Four wires pass through the hollow middle of a robot joint that turns 360° either way. They should twist only in the free length between two holders, and no pull or twist may reach their plugs. One part is wanted for both holders and for every large joint.

- Seats: a bore of 12.94 mm at each end, at least 4 mm deep. Around its mouth a face up to 24 mm across is free.
- Wires in two of the joints: two of 2.4 mm and two of 1.0 mm.
- Wires in the third joint: two of 1.5 mm and two of 1.0 mm.
- The two 1.0 mm wires are a signal pair and may touch.
- Grease may be near.
- The wires are threaded before their plugs are crimped on.
- Quantity: 9,000 a year.

A soft plug can hold both itself and the wires by squeeze alone, with no screws beside the insulation. Nitrile rubber stands the grease, and 9,000 a year pay for a two-part mould with core pins.

The body is 13.6 mm across and 4 mm long, about 5 % over the bore, with a chamfer to start it. A collar 15.6 mm across and 1 mm thick stops it at the mouth.

Five holes sit evenly on a circle of 3.2 mm radius. Two of 2.1 mm grip the 2.4 mm wires and two of 1.3 mm the 1.5 mm wires, so one pair stays empty in any joint, and one moulding serves all three. The signal pair shares the fifth hole, 1.3 mm. The thinnest rubber between holes is 1.7 mm, between the two largest. Keeping the wires near the axis also keeps their path almost the same length as the joint turns. A full turn still takes up 1.8 mm over the 113 mm between the holders, so each wire is laid there with about 3 mm of slack. Laid taut, it would drag through the rubber and pull at its plug.

The part in FreeCAD (millimetres):

```python
"""Large wire grip."""

import math
import FreeCAD as App
import Part
from FreeCAD import Vector

LEAD_IN = 0.5
EDGE = 0.3
GRIP_L = 4
GRIP_COLLAR = 1
GRIP_PRESS = 0.05
WIRE_SQUEEZE = 0.13
PAIR_HOLE = 1.3


class Module:
    """Sizes of a joint module that follow from the others."""

    def __init__(j):
        j.tube_bore = j.tube_d - 2 * j.tube_wall


class Large(Module):
    tube_d, tube_wall = 15.875, 1.47
    grip_r, power_holes = 3.2, {2.4: (-54, 234), 1.5: (18, 162)}  # angles by wire; the 1.5 mm pair is the third joint's


LARGE = Large()


def polar(r, angle, z=0):
    return Vector(r * math.cos(math.radians(angle)), r * math.sin(math.radians(angle)), z)


def chamfered(corners):
    """The outline through corners (r, z); a third number is that corner's chamfer."""
    points = []
    for before, here, after in zip([corners[-1], *corners], corners, [*corners[1:], corners[0]]):
        if len(here) == 2:
            points.append(here)
            continue
        for other in (before, after):
            share = here[2] / math.dist(here[:2], other[:2])
            points.append((here[0] + (other[0] - here[0]) * share, here[1] + (other[1] - here[1]) * share))
    return points


def half_section(corners):
    points = [Vector(r, 0, z) for r, z in chamfered(corners)]
    return Part.Face(Part.makePolygon([*points, points[0]]))


def hole(radius, position):
    return Part.makeCylinder(radius, GRIP_L + GRIP_COLLAR + 2, position)


j = LARGE

seat = round((1 + GRIP_PRESS) * j.tube_bore, 1) / 2
grip = half_section([(0, -GRIP_L), (seat, -GRIP_L, LEAD_IN), (seat, 0), (seat + GRIP_COLLAR, 0), (seat + GRIP_COLLAR, GRIP_COLLAR, EDGE), (0, GRIP_COLLAR)]).revolve(Vector(0, 0, 0), Vector(0, 0, 1), 360)

hole_z = -GRIP_L - 1
holes = []
for d, angles in j.power_holes.items():
    for angle in angles:
        holes.append(hole(round((1 - WIRE_SQUEEZE) * d, 1) / 2, polar(j.grip_r, angle, hole_z)))
holes.append(hole(PAIR_HOLE / 2, Vector(0, j.grip_r, hole_z)))

result = grip.cut(holes)
Part.show(result)
```
